- Job: raise push rods that open the catches under two stacks of plates. A quarter turn one way works stack A only; a quarter turn the other way works stack B only.
- Datum: shaft axis and the midpoint between the bearings.
- Bearings: two plastic bushes, bore 8.08 mm, their outer faces 111 mm either side of the middle.
- Rods: flat heads 8 mm across, at 41 and 73 mm on both sides of the middle. At rest their undersides are 1 mm above the axis. They must rise 3 mm; they stop at 3.3 mm. The idle stack's rods may rise up to 1 mm.
- Each raised rod presses with up to 8 N.
- Drive: a toothed pulley, bore 8 mm, from 111.3 to 126.3 mm, with an M3 set screw at 122.8 mm.
- An inductive sensor looks down at the shaft at 132.5 mm to find the rest position.
- Spills may reach it. 800 a year.

An 8 mm round bar already holds the cam. Its surface is 4 mm from the axis and the rods rest at 1 mm, so turning from a flat to the full radius lifts them exactly 3 mm.

At all four rod positions I mill a flat 1 mm above the axis. A second cut removes one side, also to 1 mm, and it lies on opposite sides for the two stacks. Turned one way, stack A's rods meet the full radius while stack B's ride on the second flat. The corner between the flats lifts the idle rods by only 0.4 mm.

Two raised rods press with 16 N. Even at mid-span that would bend the bar by less than 0.2 mm, with the cuts counted.

I use bright free-cutting steel: the ends are turned, the cams milled from three sides, and nickel guards against spills. One end has a groove for a retaining clip. The other has a flat for the set screw and a cut-away tip as the sensor's flag.

CAD program (FreeCAD, mm):

```python
"""Cam shaft."""

import FreeCAD as App
import Part
from FreeCAD import Vector

STACK_X = 57
PUSH_X = 16
CAM_D = 8
CAM_FLAT = 1
CAM_L = 11
CAM_FRONT = -114.5
CAM_REAR = 136
HANGER_X = 110
BUSH_RIM = 1
FLAG_X = 128
FLAG_Y = 1.5
SIDES = (-1, 1)


def rect(x0, x1, y0, y1, z0=-CAM_D, z1=CAM_D):
    return Part.makeBox(x1 - x0, y1 - y0, z1 - z0, Vector(x0, y0, z0))


def disc(d, x0, x1):
    return Part.makeCylinder(d / 2, x1 - x0, Vector(x0, 0, 0), Vector(1, 0, 0))


def tube(d, bore, x0, x1):
    return disc(d, x0, x1).cut(disc(bore, x0, x1))


shaft = disc(CAM_D, CAM_FRONT, CAM_REAR)
shaft = shaft.makeChamfer(0.5, [e for e in shaft.Edges if isinstance(e.Curve, Part.Circle)])

groove_x = -HANGER_X - BUSH_RIM - 0.8
shaft = shaft.cut(tube(CAM_D + 1, 6, groove_x, groove_x + 0.8))  # DIN 6799 groove

for s in SIDES:
    y = s * (CAM_FLAT + CAM_D / 2)
    for t in SIDES:
        x = s * STACK_X + t * PUSH_X
        x0, x1 = x - CAM_L / 2, x + CAM_L / 2
        shaft = shaft.cut(rect(x0, x1, -CAM_D / 2, CAM_D / 2, CAM_FLAT, CAM_FLAT + CAM_D))
        shaft = shaft.cut(rect(x0, x1, y - CAM_D / 2, y + CAM_D / 2))

shaft = shaft.cut(rect(HANGER_X + 8, CAM_REAR, -CAM_D, 1 - CAM_D / 2))  # flat for the set screw
shaft = shaft.cut(rect(FLAG_X, CAM_REAR, -CAM_D, FLAG_Y))  # the flag trips the sensor 7 degrees from home; the rods reach the catches at 24

result = shaft.removeSplitter()
Part.show(result)
```
